Four 400 W strip heaters lie on the two side walls of a stainless chamber, 294 mm square outside with 36 mm corner radii; a jacket of four corner pieces under them must lead the heat to roof and floor and along the walls, each piece taking half of two heaters, 400 W, at up to 300 °C. Back from the chamber's rim, the heaters, 80 mm wide and 200 mm across the wall, are centred at 172.5 and 277.5 mm, and each wall has central ribs, 8 mm thick and 222 mm long, at 120, 225 and 330 mm. M6 studs with 7.5 mm weld collars and 18 mm disc springs clamp it: on every wall's centreline at 85 and 385 mm, and level with the heaters on the centreline of roof and floor but 60 mm either side of it on the side walls. There is room from 41 to 440 mm; 1,600 pieces a year.

Stainless walls carry heat poorly, so the jacket has to do it. I choose 4 mm aluminium 1050, which conducts more than ten times as well, laser-cut and rolled to one corner.

Each piece is 380 mm long and reaches to within 1 mm of the centreline on two walls. The corner's inside radius is 32 mm against the chamber's 36 mm. It stands slightly clear there, so both legs lie flat, where the heat crosses.

Slots 16 mm wide pass the ribs. They stop 113 mm from the centreline, just before the bend, which leaves the corner whole to carry heat along the chamber. Slots and centreline notches are open at the edge, so a piece slides on from the side, past the ribs and studs of roof or floor.

Stud holes are 9 mm, 0.75 mm clear of the weld collars. Between the end studs aluminium outgrows stainless by about 300 × 6×10⁻⁶ × 280 = 0.5 mm, and it can slide under the springs. Both legs have the same cut-outs, so one piece fits all four corners.

CAD program (OpenSCAD, mm):

```openscad
// Heat spreader. A quarter of the jacket that leads the heat round and along the chamber. Its legs are alike, so it fits every corner.
// The origin is on the chamber's axis, 10 mm behind its rim; Y runs back

$fn = 180;
eps = 0.01;

BORE = 286;
BORE_R = 32;
WALL = 4;
SKIN = BORE / 2 + WALL;
RIB_L = BORE - 2 * BORE_R;
RIB_T = 8;
RIB_YS = [110, 215, 320];
HEATER_STUDS = [-60, 60];
HEATER_YS = [for (i = [0 : len(RIB_YS) - 2]) (RIB_YS[i] + RIB_YS[i + 1]) / 2];
SPREADER_FROM = 45;
SPREADER_TO = 425;
SPREADER_T = 4;
SPREADER_R = 32;
SPREADER_GAP = 2;
STUD_ROOM = 9;
RIB_SLOT_L = RIB_L + 4;
RIB_SLOT_W = RIB_T + 8;
END_STUD_YS = [75, 375];

out = SKIN + SPREADER_T;
edge = SPREADER_GAP / 2;

function arc(c, r, from, to) =
    [for (i = [0 : $fn / 4]) let (a = from + (to - from) * i / ($fn / 4)) [c + r * cos(a), c + r * sin(a)]];

// Bent sheet: two equal legs joined by a bend of inside radius r.
module folded(t, r) {
    c = out - t - r;
    polygon(concat(
        [[out, edge]],
        arc(c, r + t, 0, 90),
        [[edge, out], [edge, out - t]],
        arc(c, r, 90, 0),
        [[out - t, edge]]
    ));
}

// Stud holes and rib slots through the leg that lies flat at the top.
module openings() {
    translate([0, 0, SKIN - eps])
        linear_extrude(SPREADER_T + 2 * eps) {
            for (y = concat(END_STUD_YS, HEATER_YS))
                translate([0, y]) circle(d = STUD_ROOM);
            for (y = HEATER_YS)
                translate([HEATER_STUDS[1], y]) circle(d = STUD_ROOM);
            for (y = RIB_YS)
                translate([0, y]) square([RIB_SLOT_L, RIB_SLOT_W], center = true);
        }
}

module spreader() {
    difference() {
        translate([0, SPREADER_TO, 0])
            rotate([90, 0, 0])
                linear_extrude(SPREADER_TO - SPREADER_FROM)
                    folded(SPREADER_T, SPREADER_R);
        openings();
        mirror([1, 0, -1]) openings();
    }
}

spreader();
```
